The waist motor of a robot stands beside the axis and drives a hollow reducer through one spur gear pair. You have the large wheel.

Zero is the reducer's top face. Its input has a spigot there, 140 across and 8 high, and six M10 threads, 20 deep, on a 172 circle. The pinion has 24 teeth of module 2.5, and its axis is 170 mm from yours. Its teeth stand from 19 to 45 above zero, and its end screw hangs down to 8, over the reducer's case. The housing's roof is at 51. A fixed cable sleeve, 120 across, comes up through the middle.

The motor gives 31 N m, and 75 at its peak, in both directions. The wheel runs at up to 810 rpm, in oil. Play in the teeth shows up at the arm's end, though the reducer divides it by 37. One per robot, 1,000 a year.

The centre distance fixes the teeth: 2 × 170 / 2.5 − 24 = 112, a ratio of 4.67.

At the peak the tooth force is 75 / 0.030 = 2,500 N. On a 24 mm face that bends the teeth with about 93 MPa. Wear matters more, as the pair reverses with each cycle, so the wheel is 42CrMo4, hobbed and hardened. Each tooth is 0.12 mm thin for play. The teeth stand from 20 to 44, so the pinion overlaps them by 1 mm at both ends.

Teeth at zero height would put the pinion's screw into the reducer. A hub 200 across and 20 high lifts them clear. The 140 bore centres the wheel on the spigot and passes the cable sleeve with 10 mm all round. The screw heads are sunk 11 deep, which keeps them below the roof. M10 × 50 screws then reach 17 mm into the input.

The model, in build123d:

```python
"""Centre gear. Here z counts from the underside of the robot's base, so the reducer's top face, the brief's zero, is at z = 330."""

import math
from types import SimpleNamespace as Sizes
from build123d import *

DRAFT = 1.5
LEAD_IN = 0.8
CLEAR = {3: 3.4, 4: 4.5, 5: 5.5, 6: 6.6, 8: 9, 10: 11, 12: 13.5, 16: 17.5, 20: 22, 24: 28}
DRILL_POINT = 140


def polar(r, angle):
    return r * math.cos(math.radians(angle)), r * math.sin(math.radians(angle))


def ring(pcd, count, start=0):
    return [polar(pcd / 2, start + 360 * k / count) for k in range(count)]


def level(z, x=0, y=0, way=1):
    return Plane((x, y, z), x_dir=(1, 0, 0), z_dir=(0, 0, way))


BASE_TOP = 200
WAIST_UNIT = Sizes(flange=480, spigot=410, carrier=340, bore=124, length=130, flange_at=(62, 97), case_bolts=ring(446, 16, 11.25), case_screw=12, out_bolts=ring(280, 12, 15), ring_at=110, ratio=37.34)
GEAR_MODULE, PINION_TEETH, CENTRE_TEETH, BACKLASH = 2.5, 24, 112, 0.12
GEAR_Z, GEAR_W, GEAR_BORE, GEAR_BOLTS = 350, 24, 140, ring(172, 6)
MAIN_MOTOR = Sizes(name="Main", side=175, spigot=130, pcd=200, screw=10, flange=14, shield=24, stator=155, rotor=115, stack=100, end_turns=(144, 9), housing=118, rear=18, hood=100, cable=12.6, tie=6, tie_at=(78, 42), tie_l=140, hood_l=110, lid_l=16, shrink=0.2,
                   nose=28, nose_l=70, key=(8, 7), front_bearing=(35, 72, 17), seal=(35, 52, 7), rear_bearing=(25, 52, 15), seat=40, brake=(128, 48), brake_pcd=112, brake_bore=24)


def outline(*corners):
    """The face inside corners (x, y), or (x, y, r) where a corner is rounded."""
    points, bends = [Vector(*c[:2]) for c in corners], []
    for k, corner in enumerate(corners):
        here = points[k]
        if len(corner) == 2:
            bends.append([here])
            continue
        back, on = (points[k - 1] - here).normalized(), (points[(k + 1) % len(points)] - here).normalized()
        half, r = math.acos(back.dot(on)) / 2, corner[2]
        bends.append([here + back * (r / math.tan(half)), here + (back + on).normalized() * (r / math.sin(half) - r), here + on * (r / math.tan(half))])
    edges = []
    for bend, after in zip(bends, bends[1:] + bends[:1]):
        edges += [Edge.make_three_point_arc(*bend)] if len(bend) > 1 else []
        edges.append(Edge.make_line(bend[-1], after[0]))
    face = Face(Wire(edges))
    return face if face.normal_at().Z > 0 else -face


def oblong(x0, x1, y0, y1, r=0):
    return outline(*[(x, y, r) if r else (x, y) for x, y in ((x0, y0), (x1, y0), (x1, y1), (x0, y1))])


def curved_slot(r, width, start, end):
    """A slot with round ends that lies outside the radius r, anticlockwise between two angles."""
    outer, inner = ([polar(radius, angle) for angle in (start, (start + end) / 2, end)] for radius in (r + width, r))
    tips = [Vector(polar(r + width / 2, angle)) + Vector(polar(width / 2, angle + turn)) for angle, turn in ((start, -90), (end, 90))]
    return Face(Wire([Edge.make_three_point_arc(*arc) for arc in (outer, (outer[2], tips[1], inner[2]), inner[::-1], (inner[0], tips[0], outer[0]))]))


def slab(face, start, end, edge=0, draft=DRAFT, view=Plane.XY):
    """A face drawn from start to end along the view's normal, with draft and a rounded far edge."""
    way = view.z_dir * math.copysign(1, end - start)
    base = view.offset(start) * (face if end > start else -face)
    solid = Solid.extrude_taper(base, way * abs(end - start), draft) if draft else Solid.extrude(base, way * abs(end - start))
    return solid.fillet(edge, solid.faces().sort_by(Axis((0, 0, 0), way))[-1].edges()) if edge else solid


def prism(face, start, end, view=Plane.XY):
    return slab(face, start, end, 0, 0, view)


def spun(corners, plane=Plane.XY):
    """A half section (r, z) turned about the plane's normal."""
    return plane * Solid.revolve(Plane.XZ * outline(*corners), 360, Axis.Z)


def holes(plane, spots, d, depth, above=0, flat=False, ream=False, point=DRILL_POINT):
    return Sizes(kind="hole", plane=plane, spots=spots, d=d, depth=depth, above=above, flat=flat or d > 25, ream=ream, thread=0, point=point)


def spot_faces(plane, spots, d, depth=0, above=0):
    return holes(plane, spots, d, depth, above, flat=True)


def cutter(cut):
    """The metal that one feature takes away, about its own middle."""
    if cut.kind == "pad":
        w, h = cut.size
        return prism(oblong(-w / 2, w / 2, -h / 2, h / 2, cut.r), -cut.depth, cut.above)
    if cut.kind == "rim":
        return prism(curved_slot(cut.r, cut.d, *cut.angles), -cut.depth, cut.above)
    r = cut.d / 2
    if cut.kind == "seat":
        hub = cut.island / 2
        mouth = [(r, -LEAD_IN), (r + LEAD_IN, 0), (r + LEAD_IN, cut.above)] if cut.fit and not hub else [(r, cut.above)]
        points = [(hub, -cut.depth), (r, -cut.depth), *mouth, (hub, cut.above)]
    else:
        point = 0 if cut.flat else r / math.tan(math.radians(cut.point / 2))
        mouth = [(r, -cut.length), (cut.thread / 2, -cut.length), (cut.thread / 2, cut.above)] if cut.thread else [(r, cut.above)]
        points = [(0, -cut.depth - point), (r, -cut.depth), *mouth, (0, cut.above)]
    return spun(list(dict.fromkeys(points)))


def machine(cuts):
    """Takes the features from the part that is being built, one after the other."""
    for cut in cuts:
        tool = cutter(cut)
        add([cut.plane.location * Pos(*spot) * tool for spot in cut.spots], mode=Mode.SUBTRACT)


def half_section(*corners):
    """Corners (r, z), or (r, z, c) with a chamfer."""
    points = []
    for k, corner in enumerate(corners):
        here = Vector(*corner[:2])
        ends = [here + (Vector(*corners[j % len(corners)][:2]) - here).normalized() * corner[2] for j in (k - 1, k + 1)] if len(corner) > 2 else [here]
        points += [(round(p.X, 4), round(p.Y, 4)) for p in ends]
    return points


def turning(*corners, threads=(), axial=(), cuts=()):
    """A piece for the lathe: its half section, its threads, the holes on its axis, and what the mill does after."""
    return Sizes(section=half_section(*corners), threads=list(threads), axial=list(axial), cuts=list(cuts))


def turned(piece):
    with BuildPart() as part:
        revolve(Plane.XZ * outline(*piece.section), Axis.Z)
        machine(piece.axial + piece.cuts)
    return part.part


def teeth(count):
    """The outline of an involute wheel, with a tooth on +x."""
    pitch_r = GEAR_MODULE * count / 2
    base_r, root_r, tip_r = pitch_r * math.cos(math.radians(20)), pitch_r - 1.25 * GEAR_MODULE, pitch_r + GEAR_MODULE
    involute = lambda r: math.degrees(math.tan(math.acos(base_r / r)) - math.acos(base_r / r))
    half = lambda r: 90 / count - math.degrees(BACKLASH / 2 / pitch_r) + involute(pitch_r) - involute(max(r, base_r))
    flank, edges = (max(base_r, root_r), pitch_r, tip_r), []
    for k in range(count):
        at, step = 360 * k / count, 360 / count
        for way in (-1, 1):
            edges.append(Edge.make_three_point_arc(*[polar(r, at + way * half(r)) for r in flank]))
            edges += [Edge.make_line(*[polar(r, at + way * half(r)) for r in (root_r, base_r)])] if root_r < base_r else []
        edges.append(Edge.make_three_point_arc(*[polar(tip_r, at + way * half(tip_r)) for way in (-1, 0, 1)]))
        edges.append(Edge.make_three_point_arc(*[polar(root_r, at + a) for a in (half(root_r), step / 2, step - half(root_r))]))
    return Face(Wire(edges))


def keyway(motor, z0, z1):
    """The slot in a hub for a DIN 6885 key, on +x."""
    return prism(oblong(0, motor.nose / 2 + motor.key[1] - key_depth(motor) + 0.3, -motor.key[0] / 2, motor.key[0] / 2), z0, z1)


def key_depth(motor):
    return motor.key[1] / 2 + 0.5


GEAR_SEAT = BASE_TOP + WAIST_UNIT.length
GEAR_TIP, PINION_TIP = (GEAR_MODULE * (count + 2) / 2 for count in (CENTRE_TEETH, PINION_TEETH))
CENTRE_GEAR = turning((GEAR_BORE / 2, GEAR_SEAT, 0.8), (100, GEAR_SEAT, 1), (100, GEAR_Z), (GEAR_TIP, GEAR_Z), (GEAR_TIP, GEAR_Z + GEAR_W), (GEAR_BORE / 2, GEAR_Z + GEAR_W, 0.8),
                      cuts=[spot_faces(level(GEAR_Z + GEAR_W), GEAR_BOLTS, 18, 11), holes(level(GEAR_Z + GEAR_W - 11), GEAR_BOLTS, CLEAR[10], 33.5, flat=True)])
PINION_END = -MAIN_MOTOR.nose_l - 1
PINION = turning((14, PINION_END, 0.5), (PINION_TIP, PINION_END), (PINION_TIP, PINION_END + GEAR_W + 2), (23, PINION_END + GEAR_W + 2), (23, -12, 1), (14, -12, 0.5))
blank = CENTRE_GEAR
count = CENTRE_TEETH

with BuildPart() as part:
    add(turned(blank))
    extrude(teeth(count), 400, both=True, mode=Mode.INTERSECT)
    if blank is PINION:
        add(keyway(MAIN_MOTOR, -80, 0), mode=Mode.SUBTRACT)

result = part.part
```
